Each front pillar of a tractor's steel cab needs a foot that rests on a rubber pad. 120 a year.

Datum: the mounting screw's axis at the cab floor's top, y outward. The pad is 48 across and 8 high when squeezed. The screw has a 16 mm shoulder and a washer 40 across. The pillar is a 50 mm square tube; it stands from y 43 to 93, centred on the screw fore and aft, and ends 16 above the floor. The screw's thread may be 2 mm out of place in any direction. Each foot bears 1 kN at rest and 2 kN over bumps. Wet boots and salt reach it. Nothing may stand out beyond the pillar's outer face.

Pad and pillar leave 8 mm of height, so the foot is an 8 mm plate of S235, welded under the tube. It is 50 mm wide like the pillar and 118 mm long, from 25 mm inboard of the screw to the pillar's outer face, and it covers the whole pad. Plate and tube are flush on three sides, which leaves no ledge for a fillet, so the tube's end is bevelled there, and the weld on the outer face is ground flush.

The weakest place is at the pillar's inner face, 43 mm from the screw. Over a bump, 2 kN x 43 mm on 50 x 8² / 6 mm³ gives 161 MPa, below the steel's 235.

The hole is 20 mm, so the 16 mm shoulder can float 2 mm every way, and the 40 mm washer still covers it. The outline is laser cut. The hole is drilled from the cab's jig after welding, because weld shrinkage would move it. Salt would rust bare S235, so the foot is painted with the cab after drilling, the hole's wall too.

The model, in CadQuery:

```python
"""Cab foot. The origin is on the screw's axis at the foot's top face, 16 above the cab floor; y outward, z up."""

import cadquery as cq

TUBE = 50
HOOP_Y = 638
FOOT_T = 8
FOOT_Y = 570
MOUNT_HOLE = 20
CAB_OUT = HOOP_Y + TUBE / 2

result = (
    cq.Workplane("XY")
    .box(TUBE, CAB_OUT - FOOT_Y + 25, FOOT_T, centered=(True, False, False))
    .translate((0, -25, -FOOT_T))
    .edges("|Z")
    .fillet(4)
    .cut(cq.Workplane("XY").circle(MOUNT_HOLE / 2).extrude(-FOOT_T))
)
```
